- Seals the joint between a servo motor's brake housing and its encoder cover to IP55.
- Positions are from the motor's axis, y up.
- The cover's rim is 60 mm wide and the housing's face 59 mm, both with corners cut back 12 mm to a root radius of about 6 mm. The housing's top edge is at y = 29.5, the cover's at y = 32.
- The cover's inside lies 27.2 mm from the axis at the sides and bottom, and at y = 28 on top.
- Feet on the cover hold the faces 0.8 mm apart. They stand at x = ±25 to ±26.8, between 3.1 and 4.9 mm above and below the middle.
- Four M2.5 screws pass at (±26, ±14), inside columns 6.2 mm across.
- Other screws' holes, 5.8 mm across, open in the housing's face at (±13.5, ±25.5).
- Continuous heat of about 105 °C.
- 20,000 a year.

The feet fix the closed gap at 0.8 mm. A sheet 1 mm thick is then squeezed by a fifth, enough to seal without driving the rubber out sideways. FKM keeps its spring at 105 °C, where NBR would harden. Flat sheet cut on a steel-rule die needs no mould.

The band is 3 mm wide at the sides and bottom, so it covers the cover's whole wall and ends 0.2 mm short of the feet. On top it runs from y = 27 to 32: the upper edge follows the cover, and 2.5 mm still lie on the housing. The cover's wall presses on 1.5 mm of that. The seal is narrowest beside the 5.8 mm holes, where about 1 mm of the housing's face is left.

Round each screw the band widens to an eye of 3.7 mm radius, 0.6 mm more than the column above it. The 2.7 mm holes fit closely round the screws and locate the gasket during assembly.

The model, in CadQuery:

```python
"""Cover gasket."""

import cadquery as cq

SQUARE = 60
HALF = SQUARE / 2
WAIST = 18  # half the width of a face between two corner reliefs
RELIEF_R = 6
RELIEF_LEAN = 0.2  # draft of the reliefs' upright walls
EDGE_R = 0.8
COVER_HOLES = [(sx * 26, sy * 14) for sx, sy in ((1, 1), (-1, 1), (-1, -1), (1, -1))]
COVER_TOP_Y = 32
COLUMN_D = 6.2
GASKET_T, GASKET_W = 1, 3


def casing_outline(thickness, inset=0.0, top=None, corner=EDGE_R):
    """The square with its four corner reliefs, drawn in by inset; top sets the upper face apart."""
    side, waist = HALF - inset, WAIST - inset
    upper = side if top is None else top
    right = [(waist - RELIEF_LEAN, -side), (waist, -waist), (side, -waist), (side, waist), (waist, waist), (waist - RELIEF_LEAN, upper)]

    def in_relief(edge):
        c = edge.Center()
        return max(abs(c.x), abs(c.y)) < waist + 0.1

    def on_rim(edge):
        c = edge.Center()
        return abs(c.x) > side - 0.01 or c.y > upper - 0.01 or c.y < 0.01 - side

    return (
        cq.Workplane("XY")
        .polyline(right + [(-x, y) for x, y in reversed(right)])
        .close()
        .extrude(thickness)
        .edges("|Z")
        .filter(in_relief)
        .fillet(RELIEF_R + inset)
        .edges("|Z")
        .filter(on_rim)
        .fillet(corner)
    )


eyes = cq.Workplane("XY").pushPoints(COVER_HOLES).circle(COLUMN_D / 2 + 0.6).extrude(GASKET_T)
holes = cq.Workplane("XY").pushPoints(COVER_HOLES).circle(2.7 / 2).extrude(GASKET_T)

gasket = (
    casing_outline(GASKET_T, 0, COVER_TOP_Y)
    .cut(casing_outline(GASKET_T, GASKET_W, HALF - GASKET_W))
    .union(eyes)
    .cut(holes)
)

result = gasket
```
